Welding wire comes on standard spools, and this hub lets one turn on a fixed spindle. Datum: the hub's rear face, z toward the operator.

- Spindle: 19.9 mm diameter, ending at z = 75, with a 10 mm stud beyond. The rear face runs on a 40 mm shoulder.
- Spool: 103 mm wide at most, bore from 50.5 mm, 16 kg. It has a 10 mm driving hole 44.5 mm from its axis, 16 mm deep.
- A drag brake (30 mm washer, spring, 16 mm hexagon nut) presses at z = 76. It must keep its setting when spools are changed.
- A hand nut with a right-hand trapezoid thread, 4 mm pitch, 48 mm outside, 45 mm core, holds the spool on. It should also hold a slightly narrower one.
- 30 a year.

Flange, barrel, driving pin, brake pocket and a coarse thread in one piece would need an expensive mould. At 30 a year I sinter it in PA12, which also runs dry on the spindle: 160 N over 20 x 75 mm is only 0.1 MPa.

A flange 102 mm across and 4 mm thick backs the spool, and a 9.5 mm pin on it drives the spool. The barrel is 50 mm. It stops 4 mm short of the widest spool's face, so the hand nut can still tighten on a narrower one.

The nose beyond carries three turns of thread. A 4 mm pitch is coarse enough to sinter cleanly. A 34 mm pocket runs down its middle to the brake floor at z = 76, so the brake stays untouched while the hand nut comes off. The wall between pocket and thread core is 5.5 mm. Eight 9 mm holes from the rear save weight, and leave 5 mm under the brake.

The part in CadQuery (millimetres):

```python
"""Spool hub."""

import math
import cadquery as cq

SPINDLE_D, SPINDLE_L, SPINDLE_FOOT, BARREL_D = 20, 83, 8, 50
SPOOL_W = 103
SPOOL_PIN_R = 44.5
HUB_FLANGE, HUB_POCKET, HUB_NOSE, HUB_CORE, HUB_NOSE_L = 4, 34, 48, 45, 14  # the pocket is for the brake, nose and core carry the hand nut's thread
HUB_PITCH, HUB_CREST, HUB_FLANK = 4, 1.4, 20  # a trapezoid thread, coarse enough to be sintered

HUB_FLOOR, HUB_BORE = SPINDLE_L - SPINDLE_FOOT + 1, SPINDLE_D + 0.4
BARREL_TO = HUB_FLANGE + SPOOL_W - 4  # the hand nut also reaches a narrower spool
HUB_L = HUB_FLANGE + SPOOL_W + HUB_NOSE_L


def keeper_thread(start, turns):
    """The whole turns of a right-hand ridge on the core, from a height on."""
    radii = (HUB_CORE / 2 - 0.3, HUB_NOSE / 2)
    flank = [(r, HUB_CREST / 2 + (HUB_NOSE / 2 - r) * math.tan(math.radians(HUB_FLANK))) for r in radii]
    helix = cq.Wire.makeHelix(HUB_PITCH, HUB_PITCH, HUB_CORE / 2)
    turn = (
        cq.Workplane("XZ")
        .polyline([(r, -half) for r, half in flank] + [(r, half) for r, half in flank[::-1]])
        .close()
        .sweep(helix, isFrenet=True)
        .val()
    )
    return cq.Workplane().newObject([turn.moved(cq.Location((0, 0, start + k * HUB_PITCH))) for k in range(turns)])


hub = (
    cq.Workplane("XZ")
    .polyline([
        (HUB_BORE / 2, 0),
        (102 / 2, 0),
        (102 / 2, HUB_FLANGE),
        (BARREL_D / 2, HUB_FLANGE),
        (BARREL_D / 2, BARREL_TO),
        (HUB_CORE / 2, BARREL_TO),
        (HUB_CORE / 2, HUB_L - 0.5),
        (HUB_CORE / 2 - 0.5, HUB_L),
        (HUB_POCKET / 2, HUB_L),
        (HUB_POCKET / 2, HUB_FLOOR),
        (HUB_BORE / 2, HUB_FLOOR),
    ])
    .close()
    .revolve(360, (0, 0, 0), (0, 1, 0))
)
hub = hub.union(keeper_thread(HUB_FLANGE + SPOOL_W, 3))
hub = hub.cut(cq.Workplane("XY").polarArray(36 / 2, 0, 360, 8).circle(9 / 2).extrude(HUB_FLOOR - 5))
hub = hub.union(cq.Workplane("XY", origin=(SPOOL_PIN_R, 0, HUB_FLANGE)).circle(9.5 / 2).extrude(12))

result = hub
```
